On top of a small drone's flat metal deck, a strapped-down battery must not slide or rub on the metal. Battery and action camera weigh 150 g together, and the interface has to hold 3.5 N sideways under the strap's pressure. Measured from the craft's centre (x left, y rear, mm), flush screw heads 4.5 mm across lie at (±12.75, −9.35), (±12.75, 16.15) and (±8.8, 48.3) and must stay reachable, the strap passes down at x ±21, use is dry, and 5,000 are needed a year.

Rubber gives the grip. At a friction of 0.6, the 3.5 N needs only 3.5 / 0.6 = 6 N of pressure, which a tight strap gives easily. I take 1 mm EPDM sheet with an adhesive back, so the pad needs no fastener and adds little height.

The outline runs from about y −3 to 46. It stays within 9 mm of the centre beside the four middle screws and within about 4 mm near the rear pair, so every screw can be turned with the pad in place. It is widest, about 12 mm from the centre, between those two groups.

The pattern has slots 1 mm wide and two 2.6 mm holes. Such slots are too fine for a steel-rule die, so the sheet is laser-cut.

CAD program (CadQuery, mm):

```python
"""Battery pad."""

from math import sin, tan
import cadquery as cq

STACK_Y = 3.4
PAD_T = 1
PAD_EDGE = [(0, 0.5, 0.8), (6.2, -3.6, 0.7), (8, -2, 0.7), (3.1, STACK_Y, 1.5), (8, 8.7, 0.7), (6.3, 10.2, 0.5), (2.6, 7.9, 0.3), (2.2, 8.7, 0.3), (8.8, 13, 0.8), (8.8, 17.1, 0.6), (3, 17.1, 0.8),
            (3, 19, 0.8), (8.8, 19, 0.6), (8.8, 24.8, 0.7), (13.2, 24, 1.2), (4.2, 45.8, 1), (2, 45.8, 0.8), (2, 30.5, 1.4)]
PAD_SLOTS = [(0, STACK_Y, 6.6, 37), (0, 8.5, 2.6, 0), (5, 13.3, 4, 36), (0, 18.1, 2.4, 0), (5.5, 28, 6.4, -45)]  # x, y, length, angle
PAD_SLOT_W, PAD_EYE = 1, (2.7, 22.4, 2.6)


def outline(corners):
    """A closed wire through corners (x, y, radius), each rounded by its radius."""
    points, ends = [cq.Vector(c[0], c[1]) for c in corners], []
    for k, (_, _, r) in enumerate(corners):
        p = points[k]
        a, b = (points[k - 1] - p).normalized(), (points[(k + 1) % len(points)] - p).normalized()
        half = a.getAngle(b) / 2
        ends.append((p + a * (r / tan(half)), p + (a + b).normalized() * (r / sin(half) - r), p + b * (r / tan(half))))
    last = ends[-1][2]
    wire = cq.Workplane("XY").moveTo(last.x, last.y)
    for start, middle, end in ends:
        if (start - last).Length > 1e-5:
            wire = wire.lineTo(start.x, start.y)
        wire = wire.threePointArc(middle, end)
        last = end
    return wire.close()


def flipped(corners):
    return [(-c[0], *c[1:]) for c in reversed(corners)]


def both(half):
    """The corners of a left half, followed by those of the right."""
    return half + [c for c in flipped(half) if c[0]]


def pair(x, y):
    return [(x, y), (-x, y)]


result = outline(both(PAD_EDGE)).extrude(PAD_T)
for x, y, length, angle in PAD_SLOTS:
    for side in (1, -1):
        slot = cq.Workplane("XY").center(side * x, y).slot2D(length, PAD_SLOT_W, side * angle).extrude(PAD_T)
        result = result.cut(slot)
result = result.cut(cq.Workplane("XY").pushPoints(pair(*PAD_EYE[:2])).circle(PAD_EYE[2] / 2).extrude(PAD_T))
```
